- Joins the elbow pin of a robot to one ear of the cast aluminium forearm housing, and closes that ear.
- Distances run along the pin from the robot's middle plane, mm.
- Ear: bore 50, from 84 to 105; faced 80 across on the outside.
- Pin: 39.99 across, ending at 103, with two M8 threads 22 apart. Their screws must draw the pin outward.
- A bearing ring bears on the ear's inner face at 84, and must press on the ear alone.
- Load: 13 kN across the pin, reversing in work. No play is allowed in the ear.
- Overspray and solvent outside.
- 300 a year.

A load that reverses would hammer any loose fit, so the cap is ground to 50.05 and pressed into the 50 mm bore. It is turned from 42CrMo4.

The cap is a cup. Its 40 mm bore takes the pin over 18 mm, so 13 kN gives 13,000 / (40 × 18) = 18 MPa on the pin. On the softer aluminium it spreads over 50 × 20 mm, or 13 MPa.

The inner end stops at 85, 1 short of the ear's inner face, so the bearing ring meets only the ear. A flange of 76 × 8 seats on the outer face at 105 and takes the screws' pull. The floor is 10 thick, with two 9 mm holes for the M8 screws. It also closes the joint, so no separate cover is needed.

The model, in build123d:

```python
"""Elbow cap."""

import math
from collections import namedtuple
from build123d import *

Holes = namedtuple("Holes", "side level spots d depth kind", defaults=["plain"])
Turned = namedtuple("Turned", "start outside inside chamfer", defaults=[(), 0.5])


def ring(count, d, first=0, at=(0, 0)):
    turns = [math.radians(first + 360 * k / count) for k in range(count)]
    return tuple((at[0] + d / 2 * math.cos(t), at[1] + d / 2 * math.sin(t)) for t in turns)


PITCH = {3: 0.5, 4: 0.7, 5: 0.8, 6: 1, 8: 1.25, 10: 1.5, 12: 1.75, 14: 1.5, 16: 2, 25: 1.5, 32: 1.5}
CLEAR = {3: 3.4, 4: 4.5, 5: 5.5, 6: 6.6, 8: 9, 10: 11, 12: 13.5, 16: 17.5}
KEYS = {12: (4, 1.8), 14: (5, 2.3), 19: (6, 2.8), 28: (8, 3.3)}  # DIN 6885: width, and depth in the hub
EAR_FACE = 105
EAR_INNER_FACE = 84
ELBOW_CAP = Turned(EAR_INNER_FACE + 1, ((50.05, EAR_FACE), (76, EAR_FACE + 8)), ((40, 103), (0, EAR_FACE + 8)))
ELBOW_CAP_SPOTS = ring(2, 22, 90)
CUT = Mode.SUBTRACT
AXES = {"x": Vector(1, 0, 0), "y": Vector(0, 1, 0), "z": Vector(0, 0, 1)}
FAR = 2000


def way(side):
    return AXES[side[1]] * (1 if side[0] == "+" else -1)


def point(axis, level, u, v):
    return Vector({"x": (level, u, v), "y": (u, level, v), "z": (u, v, level)}[axis])


def plane(axis, level):
    return {"x": Plane.YZ.offset(level), "y": Plane.XZ.offset(-level), "z": Plane.XY.offset(level)}[axis]


def facing(side, level, at=(0, 0)):
    """The place on a face, with z out of it."""
    return Plane(point(side[1], level, *at), x_dir=AXES["y" if side[1] == "x" else "x"], z_dir=way(side)).location


def mouths(holes, rise=0):
    return [facing(holes.side, holes.level, at) * Pos(0, 0, rise) for at in holes.spots]


def outline(points, radii=0):
    """A polygon with one radius at all corners, or one for each."""
    radii = radii if isinstance(radii, (tuple, list)) else [radii] * len(points)
    clockwise = sum(a[0] * b[1] - a[1] * b[0] for a, b in zip(points, [*points[1:], points[0]])) < 0
    with BuildSketch() as sketch:
        Polygon(*(points[::-1] if clockwise else points), align=None)
        for corner, r in zip(points, radii):
            if r:
                fillet(sketch.vertices().sort_by_distance((*corner, 0))[0], r)
    return sketch.sketch


def panel(u0, u1, v0, v1, r=0, grow=0):
    return outline([(u0 - grow, v0 - grow), (u1 + grow, v0 - grow), (u1 + grow, v1 + grow), (u0 - grow, v1 + grow)], r)


def prism(sketch, axis, a, b, mode=Mode.ADD, at=Location()):
    extrude(at * (plane(axis, min(a, b)) * sketch), abs(b - a), dir=(at * Pos(AXES[axis])).position - at.position, mode=mode)


def spin(points, at=Location(), mode=Mode.ADD, radii=0):
    """Revolves (radius, height) points about the z axis of a place."""
    revolve(at * (Plane.XZ * outline(points, radii)), Axis.Z.located(at), mode=mode)


def tap_drill(d):
    return round(d - PITCH[d] + 0.01, 1)


def drill(*patterns, at=Location()):
    for h in patterns:
        with Locations(*[at * mouth for mouth in mouths(h)]):
            Cylinder(h.d / 2, h.depth, align=(Align.CENTER, Align.CENTER, Align.MAX), mode=CUT)
            if h.kind == "blind":
                Cylinder(tap_drill(h.d) / 2, h.depth + 2 * PITCH[h.d], align=(Align.CENTER, Align.CENTER, Align.MAX), mode=CUT)


def contour(start, steps, edge, inside=False):
    """(radius, z) along stepped diameters, with a chamfer on each edge that stands out."""
    sign, points = (-1 if inside else 1), []
    for k, (d, to) in enumerate(steps):
        r, begin = d / 2, steps[k - 1][1] if k else start
        for z, other, along in ((begin, k - 1, 1), (to, k + 1, -1)):
            rise = sign * (r - steps[other][0] / 2) if 0 <= other < len(steps) else FAR
            c = min(edge, rise, (to - begin) / 4) if d and rise > 0 else 0
            points += [(r - sign * c, z), (r, z + along * c)][::along]
    return [p for k, p in enumerate(points) if not k or math.dist(p, points[k - 1]) > 1e-6]


def contours(size):
    hollow = size.inside or ((0, size.outside[-1][1]),)
    return contour(size.start, size.outside, size.chamfer), contour(size.start, hollow, size.chamfer, inside=True)


def turn(size):
    outside, inside = contours(size)
    spin(outside + inside[::-1])


def turned(size, *patterns, keyed=0):
    with BuildPart() as part:
        turn(size)
        if keyed:
            keyway(keyed)
        drill(*patterns)
    return part.part


def keyway(d, z0=-FAR, z1=FAR):
    width, depth = KEYS[d]
    prism(panel(0, d / 2 + depth, -width / 2, width / 2), "z", z0, z1, CUT)


def cap_holes(size, spots, d):
    return Holes("+z", size.outside[-1][1], spots, CLEAR[d], size.outside[-1][1] - size.inside[0][1])


result = turned(ELBOW_CAP, cap_holes(ELBOW_CAP, ELBOW_CAP_SPOTS, 8))
```
